- Sprung contact that receives the plug blade of a replaceable surge module.
- Datum: the point straight under the blade's centre, on the top face of the flat copper conductor that the clip is joined to; z toward the incoming blade.
- Blade: copper, 1 mm thick (y), 8 mm wide (x), end corners cut 1 mm. It comes straight down and stops with its tip at z = 1.7.
- Room: 8.4 mm in x; 4 mm to each side in y; 9.3 mm high.
- The joint to the conductor must be made from above by a 3 mm welding electrode.
- Surge: 50 kA (8/20), about 34,000 A²s.
- A module has two blades, and its total pull should stay below 50 N.
- -40 to +70 °C for the life of the board, with few matings.
- 800,000 a year.

A contact that must keep its force for decades in a warm board needs a spring alloy that also conducts. I take tinned beryllium copper, 0.5 mm thick, blanked and slide formed with 1 mm inner radii.

Two leaves lean inward from a flat base and flare at the top to lead the blade in. Free, they stand 0.5 mm apart, so a 1 mm blade spreads each by 0.25 mm. I estimate 20 N a leaf. At a friction of 0.3, two blades then take 24 N to pull, which has to be tested.

Each leaf is forked into two fingers, 2.3 mm wide, so the blade has four separate contacts. The 3.4 mm gap between the fingers also lets the welding electrode straight down onto the base.

The four fingers total 4.6 mm². At about 22% of copper's conductivity, the surge warms them by some 37 K.

The part in CadQuery (millimetres):

```python
"""Socket clip. Each leaf is two fingers; a 3 mm welding electrode comes straight down between them onto the base."""

import cadquery as cq

CONTACT_W, CLIP_T, CLIP_R, CLIP_GAP = 8, 0.5, 1, 3.4
CLIP_LEG = [(3.9, 0.25), (0.36, 5.7), (1.16, 7.9)]  # drawn free: each leaf stands 0.25 into the blade, and presses with about 20 N
CLIP_PATH = [(-y, z) for y, z in CLIP_LEG[::-1]] + CLIP_LEG
CLIP_FORK = [CLIP_LEG[0], tuple((a + b) / 2 for a, b in zip(*CLIP_LEG[:2]))]  # the leaves fork half way up
CLIP_ROOT = [(-y, z) for y, z in CLIP_FORK[::-1]] + CLIP_FORK


def bent(path, thickness, radius, width, x):
    """A strip along its centre line, with that inner radius at each bend."""
    points = [cq.Vector(0, y, z) for y, z in path]
    normals = [cq.Vector(1, 0, 0).cross((b - a).normalized()) for a, b in zip(points, points[1:])]
    left, right, bends = [], [], []
    for p, n0, n1 in zip(points, normals[:1] + normals, normals + normals[-1:]):
        mitre = (n0 + n1) * (thickness / 2 / (1 + n0.dot(n1)))
        left.append((p + mitre).toTuple()[1:])
        right.append((p - mitre).toTuple()[1:])
        if p is not points[0] and p is not points[-1]:
            inner, outer = (left, right) if n0.cross(n1).x > 0 else (right, left)
            bends += [(inner[-1], radius), (outer[-1], radius + thickness)]

    strip = (
        cq.Workplane("YZ", origin=(x - width / 2, 0, 0))
        .polyline(left + right[::-1])
        .close()
        .extrude(width)
    )
    for corner, r in bends:
        strip = strip.edges(cq.selectors.NearestToPointSelector((x, *corner))).fillet(r)
    return strip


finger = (CONTACT_W - CLIP_GAP) / 2
clip = bent(CLIP_ROOT, CLIP_T, CLIP_R, CLIP_GAP, 0)
for side in -1, 1:
    clip = clip.union(bent(CLIP_PATH, CLIP_T, CLIP_R, finger, side * (CLIP_GAP + finger) / 2))

result = clip
```
